- Upright at the rear of a shelf robot: carries one end of each shelf, two light strips and a push button.
- Datum: the top of a 5 mm steel deck plate, which can be drilled to suit. The inner face looks at the shelves.
- Shelf undersides at 51, 241, 431 and 621 mm, with a spare level at 336. At each level, M4 screws 9 mm above and 10 mm below, at 46 and 57 mm either side of the middle. 100 N a shelf.
- Button: 16 mm panel type, 15 mm deep, on the outer face at 745 mm.
- Light strips: 10 mm wide, one visible from each side, with a plastic cover.
- Wires come in at the foot.
- People push the robot at the button's height with 150 N.
- A cap closes the top.
- 1,000 a year.

One constant section can do most of these jobs, so I extrude it in 6063, saw it to 779 mm and drill it in a jig. It is 196 mm wide and only 28 mm deep, to leave length for the shelves.

The walls are 2.5 mm. Behind the shelf screws the inner wall thickens to 5 mm, which gives M4 seven turns of thread without inserts. A groove in each edge holds a light strip and its cover.

Four screw ports run the full length and are tapped M5 at both ends, so foot and cap need no brackets. If this column alone took the push, its foot would see 150 x 745 = 112 N m. That is about 2.5 kN in each of the two screws that pull hardest, and under 20 MPa in the walls.

The button sits in a 16.2 mm hole, and two 20 mm holes at the foot let the wires in.

CAD program (CadQuery, mm):

```python
"""Rear column. The front column, which also carries a camera, is cut from the same section. z = 0 is the floor; the deck plate's top is at z = 275."""

import cadquery as cq

SIDES = (-1, 1)
DECK_PLATE_Z, DECK_PLATE_T = 270, 5
COLUMN_W = 196
COLUMN_D = 28
COLUMN_TOP = 1054
COLUMN_Z = DECK_PLATE_Z + DECK_PLATE_T
COLUMN_L = COLUMN_TOP - COLUMN_Z
COLUMN_WALL, COLUMN_PAD, COLUMN_R = 2.5, 5, 7
LINE_R, LINE_DEPTH = 0.6, 0.3  # a fine line up the inner face, over each pair of ports
CAMERA_PAD_W, CAMERA_PAD = 8, 4
PORT_X, PORT_Y = 70, (8.5, 20.5)  # screw ports
GROOVE_DEPTH, GROOVE_Y, GROOVE_W, GROOVE_MOUTH, GROOVE_LIP = 10, 11, 16, 13, 2
FOOT_HOLE_D, FOOT_HOLE_X, FOOT_HOLE_Z = 20, 14, 287  # as wide as the front column needs for USB and network plugs; a rubber bush lines each
LIGHT_HOLE_D = 5
LIGHT_HOLE_Y = 14.5
LIGHT_HOLE_Z = 303
BRAKE_BUTTON_Z = 1020
TRAY_Z, TRAY_PITCH, TRAYS = 326, 190, 4
TRAY_LEVELS = [TRAY_Z + k * TRAY_PITCH for k in range(TRAYS)]
SPARE_LEVEL = TRAY_Z + 1.5 * TRAY_PITCH
TRAY_SCREW_X = (-57, -46, 46, 57)
TRAY_SCREW_UP, TRAY_SCREW_DOWN = 9, -10
BUTTON_HOLE = 16.2
POD_CAMERA_SCREW_X = 30

PORTS = [(s * PORT_X, y) for s in SIDES for y in PORT_Y]
PORT_THREAD = 20
TRAY_HOLES = [(x, z + up) for z in [*TRAY_LEVELS, SPARE_LEVEL] for up in (TRAY_SCREW_UP, TRAY_SCREW_DOWN) for x in TRAY_SCREW_X]
FOOT_HOLES = [(s * FOOT_HOLE_X, FOOT_HOLE_Z) for s in SIDES]


def bars(points, width, depth):
    """Rectangular bars as long as the column, centred on the points."""
    return cq.Workplane("XY", origin=(0, 0, COLUMN_Z)).pushPoints(points).rect(width, depth).extrude(COLUMN_L)


def rods(points, radius, z=COLUMN_Z, length=COLUMN_L):
    """Upright round rods, centred on the points."""
    return cq.Workplane("XY", origin=(0, 0, z)).pushPoints(points).circle(radius).extrude(length)


def column_outline():
    """The column's envelope: well rounded at its outer face, nearly square at the inner one."""
    return (
        bars([(0, COLUMN_D / 2)], COLUMN_W, COLUMN_D)
        .edges("|Z and >Y").fillet(COLUMN_R)
        .edges("|Z and <Y").fillet(1.5)
    )


def column_section():
    """Three chambers, thick pads for the tray and camera screws, four screw ports and a light groove in each edge."""
    half, wall = COLUMN_W / 2, COLUMN_WALL
    room = (
        bars([(0, COLUMN_D / 2)], 2 * (half - GROOVE_DEPTH - wall), COLUMN_D - 2 * wall)
        .cut(bars([(s * PORT_X, COLUMN_D / 2) for s in SIDES], 9, COLUMN_D))
        .cut(bars([(s * (PORT_X + 40) / 2, 0) for s in SIDES], PORT_X - 40, 2 * COLUMN_PAD))
        .cut(bars([(s * POD_CAMERA_SCREW_X, COLUMN_D) for s in SIDES], CAMERA_PAD_W, 2 * CAMERA_PAD))
        .edges("|Z").fillet(0.7)
    )
    grooves = (
        bars([(s * (half - (GROOVE_DEPTH + GROOVE_LIP) / 2), GROOVE_Y) for s in SIDES], GROOVE_DEPTH - GROOVE_LIP, GROOVE_W)
        .edges("|Z").fillet(0.5)
    )
    return (
        column_outline()
        .cut(room)
        .cut(grooves)
        .cut(bars([(s * half, GROOVE_Y) for s in SIDES], 3 * GROOVE_LIP, GROOVE_MOUTH))
        .cut(rods(PORTS, 2.1))
        .cut(rods([(s * PORT_X, LINE_DEPTH - LINE_R) for s in SIDES], LINE_R))
    )


def column_body():
    """What both columns share, drawn at its height above the floor, with its inner face on y = 0."""
    column = column_section()
    for z in (COLUMN_Z, COLUMN_TOP - PORT_THREAD):
        column = column.cut(rods(PORTS, 2.5, z, PORT_THREAD))
    tray_holes = cq.Workplane("XZ").pushPoints(TRAY_HOLES).circle(2).extrude(-COLUMN_PAD - 1)
    foot_holes = cq.Workplane("XZ").pushPoints(FOOT_HOLES).circle(FOOT_HOLE_D / 2).extrude(-COLUMN_PAD - 1)
    light_hole = (
        cq.Workplane("YZ")
        .center(LIGHT_HOLE_Y, LIGHT_HOLE_Z)
        .circle(LIGHT_HOLE_D / 2)
        .extrude(COLUMN_W / 2 + 1, both=True)
    )
    return column.cut(tray_holes).cut(foot_holes).cut(light_hole)


brake_button_hole = (
    cq.Workplane("XZ", origin=(0, COLUMN_D, BRAKE_BUTTON_Z))
    .circle(BUTTON_HOLE / 2)
    .extrude(COLUMN_WALL)
)

result = column_body().cut(brake_button_hole)
```
